A rover's camera mast folds forward by 90° about a hinge at the front wall. Design the fixed half of that hinge; two are needed a year.

Datum: the hinge axis, along x; x = 0 is the mast's middle, y backward, z up.

- Wall: at y = 46, with M6 holes at (x, z) = (±54, −51), (0, −37), (±39, 47).
- Cables leave the wall at (±8, −12) in 14 mm grommets; others at x = 82 must stay free.
- The drive seats against a face at x = 45 with a 48 mm spigot. Its twelve M3 screws, evenly on a 54 mm circle with the first 15° from the vertical, reach 5.5 mm past that face.
- Opposite, a 15 × 32 × 9 mm ball bearing spans x = −36 to −27, closed outside by a 32 mm plug 4 mm deep.
- The mast's foot fills x = −25 to 25, and a 28 mm boss on its axis reaches x = 38.5. It goes in from the front.
- It carries a 6 mm stop pin, 21 mm above the axis when upright, reaching x = −33.5. The pin is pressed in from outside once the foot is in place.
- Peak torque 70 N m, also against the stops.

Both hinge seats must lie on one line, so I mill base plate and lugs from one block of 6061-T6 and bore the seats in it. For two a year this is simpler than a welded bracket that needs machining anyway.

The plate is 6 mm thick, 134 mm wide and 115 mm high. A window in it passes the middle cables, and it ends 15 mm short of the outer ones. The drive's lug is also 6 mm thick, which just takes the screws' 5.5 mm, and has the drive's own 68 mm diameter.

The other lug is 13 mm thick: 9 for the bearing and 4 for the plug. A curved slot right through it, 6.1 mm wide, lets the stop pin in from outside and guides it through 90°, and its ends stop the mast. The lug is 53 mm across, so about 2 mm of metal remains on each side of the slot. At peak torque the pin presses with 70 / 0.021 = 3.3 kN over 6 × 6.5 mm, which is 85 MPa.

CAD program (CadQuery, mm):

```python
"""Mast base. Heights count from the ground: the hinge axis lies at z = 551."""

import math
import cadquery as cq


def polar(r, angle):
    return r * math.cos(math.radians(angle)), r * math.sin(math.radians(angle))


def mirrored(half):
    return half + [(-p[0], *p[1:]) for p in reversed(half)]


CLEAR = {3: 3.4, 4: 4.5, 5: 5.5, 6: 6.6}
TIGHT = 0.02
HINGE_SEAT = 32 - TIGHT
DOWEL_D = 6
BODY_FRONT = -426
MAST_Y = -472
HINGE_Z = 551
HINGE_X = 45
LUG_T = 6
DRIVE_D = 68
NECK_D = 48
WALL_Y = BODY_FRONT - MAST_Y
MAST_BOLTS = [(-54, 500), (54, 500), (0, 514), (-39, 598), (39, 598)]
FOLD = 90
FOLD_PIN_R = 21
LEAD_IN = 0.5

face = WALL_Y - 6


def lug(d, seat, start, end, outside):
    """A lug around the hinge axis, its fitted bore with a lead-in on the outside."""
    return (
        cq.Workplane("YZ", origin=(start, 0, HINGE_Z))
        .moveTo(face, -d / 2)
        .lineTo(0, -d / 2)
        .threePointArc((-d / 2, 0), (0, d / 2))
        .lineTo(face, d / 2)
        .close()
        .moveTo(0, 0)
        .circle(seat / 2)
        .extrude(end - start)
        .faces(outside)
        .edges(cq.selectors.RadiusNthSelector(0))
        .chamfer(LEAD_IN)
    )


# wall plate
plate = (
    cq.Workplane("XZ", origin=(0, WALL_Y, 0))
    .polyline(mirrored([(37, 505), (37, 492), (67, 492), (67, 530), (48, 570), (48, 607)]))
    .close()
    .extrude(WALL_Y - face)
)
for z, r in ((492, 4), (505, 4.5), (570, 9), (607, 4)):
    plate = plate.edges("|Y").filter(lambda e: abs(e.Center().z - z) < 0.1).fillet(r)

bolts = (
    cq.Workplane("XZ", origin=(0, WALL_Y, 0))
    .pushPoints(MAST_BOLTS)
    .circle(CLEAR[6] / 2)
    .extrude(WALL_Y - face)
)
window = (
    cq.Workplane("XZ", origin=(6, WALL_Y, 552))
    .rect(60, 52)
    .extrude(WALL_Y - face)
    .edges("|Y")
    .fillet(4.5)
)
plate = plate.cut(bolts).cut(window)

# drive lug with its bolt circle
drive_bolts = (
    cq.Workplane("YZ", origin=(HINGE_X - LUG_T, 0, HINGE_Z))
    .polarArray(54 / 2, 15, 360, 12)
    .circle(3 / 2)
    .extrude(LUG_T)
)
drive_lug = lug(DRIVE_D, NECK_D, HINGE_X - LUG_T, HINGE_X, ">X").cut(drive_bolts)

# hinge lug with the arc slot for the fold pin
w = (DOWEL_D + 0.1) / 2
inner, outer = FOLD_PIN_R - w, FOLD_PIN_R + w
fold_slot = (
    cq.Workplane("YZ", origin=(-40, 0, HINGE_Z))
    .moveTo(0, outer)
    .threePointArc(polar(outer, 90 + FOLD / 2), (-outer, 0))
    .threePointArc((-FOLD_PIN_R, -w), (-inner, 0))
    .threePointArc(polar(inner, 90 + FOLD / 2), (0, inner))
    .threePointArc((w, FOLD_PIN_R), (0, outer))
    .close()
    .extrude(13)
)
hinge_lug = lug(53, HINGE_SEAT, -40, -27, "<X").cut(fold_slot)

result = plate.union(drive_lug).union(hinge_lug)
```
